What it does: insulates one positive plate in a sealed lead-acid cell and holds acid against both its faces.

- Plate: 148 mm wide, 166 mm high, 2.8 mm thick at the top and 2.5 mm at the foot. Datum: its foot.
- The plates on either side have separators of their own. Once the pack is pressed into its cell, each layer has 1.14 mm of room.
- As assembled, the layer must be squeezed by 20 to 25%.
- The cell is 155.3 mm wide at the plate's foot.
- A live strap of opposite polarity passes 172 mm above the datum.
- Crumbs of active mass must not bridge to the next plate under the foot.
- Sulfuric acid, for the battery's whole life.
- 1.2 million a year.

Glass microfibre mat resists the acid and holds it in fine pores, so it insulates and stores at once. At 1.5 mm free thickness, pressing it to 1.14 mm squeezes it by 24%, inside the range asked for.

Two loose sheets would leave the foot open. One rectangle folded under the plate closes it, and gives one piece to handle where there would be two. The fold's inside radius is about 1.1 mm, so the mat hugs the plate's foot.

The width is 155 mm, nearly all that the cell has at that height, and it overhangs the plate by 3.5 mm on each side. Both flaps rise 3 mm past the plate's top edge, which leaves 3 mm below the strap. The blank is then a plain rectangle, about 342 x 155 mm, die-cut from the roll with no slots or notches and folded once.

The model, in FreeCAD:

```python
"""Separator."""

from math import radians, tan

import FreeCAD as App
import Part
from FreeCAD import Vector

width = 167
draft = 0.5
cell_pitch = 41.2
rim_z = 194
cell_inset = 4.2
floor = 3.5
partition = 1.1
positives = 4
plate_h = 166
pos_t = 2.8
neg_t = 1.6
mat_t, mat_w, mat_over = 1.5, 155, 3  # the cell squeezes the mats by 24% from top to foot
cell_size = (cell_pitch - partition, width - 2 * cell_inset)
plate_top = floor + mat_t + plate_h
plates = 2 * positives + 1
plate_taper = 2 * draft / plates
group_t = cell_size[0] - 2 * (rim_z - plate_top) * tan(radians(draft))
squeezed_t = (group_t - positives * (pos_t + neg_t) - neg_t) / (2 * plates)


def foot_t(thick):
    return thick - plate_h * tan(radians(plate_taper))


def fold_r(thick):
    return (thick + foot_t(thick)) / 4 - (mat_t - squeezed_t) / 2


thick = pos_t

inner = fold_r(thick)
outer = inner + mat_t
top = plate_h + mat_over
y = -mat_w / 2

profile = Part.Wire([
    Part.makeLine(Vector(-outer, y, top), Vector(-outer, y, inner)),
    Part.Arc(Vector(-outer, y, inner), Vector(0, y, inner - outer), Vector(outer, y, inner)).toShape(),
    Part.makeLine(Vector(outer, y, inner), Vector(outer, y, top)),
    Part.makeLine(Vector(outer, y, top), Vector(inner, y, top)),
    Part.makeLine(Vector(inner, y, top), Vector(inner, y, inner)),
    Part.Arc(Vector(inner, y, inner), Vector(0, y, 0), Vector(-inner, y, inner)).toShape(),
    Part.makeLine(Vector(-inner, y, inner), Vector(-inner, y, top)),
    Part.makeLine(Vector(-inner, y, top), Vector(-outer, y, top)),
])
mat = Part.Face(profile).extrude(Vector(0, mat_w, 0))

result = mat
Part.show(result)
```
